On each side of a haptic glove's laced cuff, two lace guides need a common base that carries them clear of a plate sliding underneath. Take the centre of the wrist's rounded side as the axis, and the middle between the two guides as zero height. A spacer, 29.5 mm in outside radius, 48 mm high and 9° to each side of the rivet line, lifts the base. The guides are fixed by 3 mm rivets on that line at heights of ±14.5 mm. Each guide is 21 mm high and reaches 36° forward, toward the closure, where the lace pulls it with up to 30 N. The base must follow the curve as the cuff is tightened. There are two in a glove, so 200 a year.

The base must bend with the cuff and slide easily over the plate, so it is 1 mm leather, cut flat with its holes and set to a radius of 29.5 mm.

Its front edge lies 36° ahead of the rivets, level with the ends of the guides, so no guide rubs on the plate below. It is 54 mm high. The guides' outer edges lie at 14.5 + 10.5 = 25 mm, so 2 mm of leather show beyond each.

Behind the rivets it forms two lobes, one to a rivet, that run back 22°; between them a notch comes in to 11.3°, 1.2 mm behind the end of the spacer. The corners from the rivet line back, and the notch, are rounded to 3 mm; the two at the front edge are square. At a 3.1 mm hole, 30 N bear with 30/3.1 = 9.7 MPa, and the leather ahead of the hole is far too long to tear out.

The part in build123d (millimetres):

```python
"""Guide flap."""

import math
from build123d import *

WRIST_R = 26
SHEET = 1.5
STRAP_R = WRIST_R + SHEET
LACE_GUIDES = (127, 156)
FLAP_T, FLAP_ANGLES, FLAP_HALF = 1, (-36, 9, 22), 27  # under each pair of lace guides: angles of its front edge, notch and lobes from the rivets; half height
RISER_T = 2
RIVET_HOLE = 3.1
FLAP_SEAT = STRAP_R + RISER_T
FLAP_R = FLAP_SEAT + FLAP_T


def peg(d, start, end, frame=Location()):
    run = Vector(end) - Vector(start)
    return frame * Solid.make_cylinder(d / 2, run.length, Plane(start, z_dir=run))


def curved_sheet(radius, thickness, half_angle, height, corners=()):
    """A strip bent round z, with its middle toward -y; corners: the radius of its lower and of its upper ones."""
    with BuildPart() as strip:
        with BuildSketch(Plane.XZ.rotated((0, 0, -90 - half_angle))):
            with Locations((radius + thickness / 2, 0)):
                Rectangle(thickness, height)
        revolve(axis=Axis.Z, revolution_arc=2 * half_angle)
        for end, corner in zip((-1, 1), corners):
            fillet([e for e in strip.edges() if abs(e.length - thickness) < 0.01 and e.center().Z * end > height / 2 - 0.01], corner)
    return strip.part


def flap_plan(place, front):
    """Two lobes, one for each rivet; place turns an angle into a distance."""
    _, notch, lobe = FLAP_ANGLES
    half = [(front, FLAP_HALF), (place(0), FLAP_HALF), (place(lobe), FLAP_HALF - 5), (place(lobe), FLAP_HALF - 20)]
    with BuildSketch() as plan:
        Polygon(*((x, -z) for x, z in half), (place(notch), 0), *half[::-1], align=None)
        fillet([v for v in plan.vertices() if v.X > front + 1], 3)
    return plan.sketch


def flap_holes():
    return [peg(RIVET_HOLE, (0, 0, z), (0, -2 * FLAP_R, z), Pos(0, 0, -sum(LACE_GUIDES) / 2)) for z in LACE_GUIDES]


front, seen, past = FLAP_ANGLES[0], FLAP_ANGLES[2] / 2 + 3, FLAP_ANGLES[2] + 5
with BuildPart() as flap:
    add(Rot(0, 0, (front + past) / 2) * curved_sheet(FLAP_SEAT, FLAP_T, (past - front) / 2, 2 * FLAP_HALF + 2))
    with BuildSketch(Plane.XZ.rotated((0, 0, seen))):
        add(flap_plan(lambda a: (FLAP_SEAT + FLAP_T / 2) * math.sin(math.radians(a - seen)), -FLAP_R))
    extrude(amount=2 * FLAP_R, mode=Mode.INTERSECT)
    add(flap_holes(), mode=Mode.SUBTRACT)

result = flap.part
```
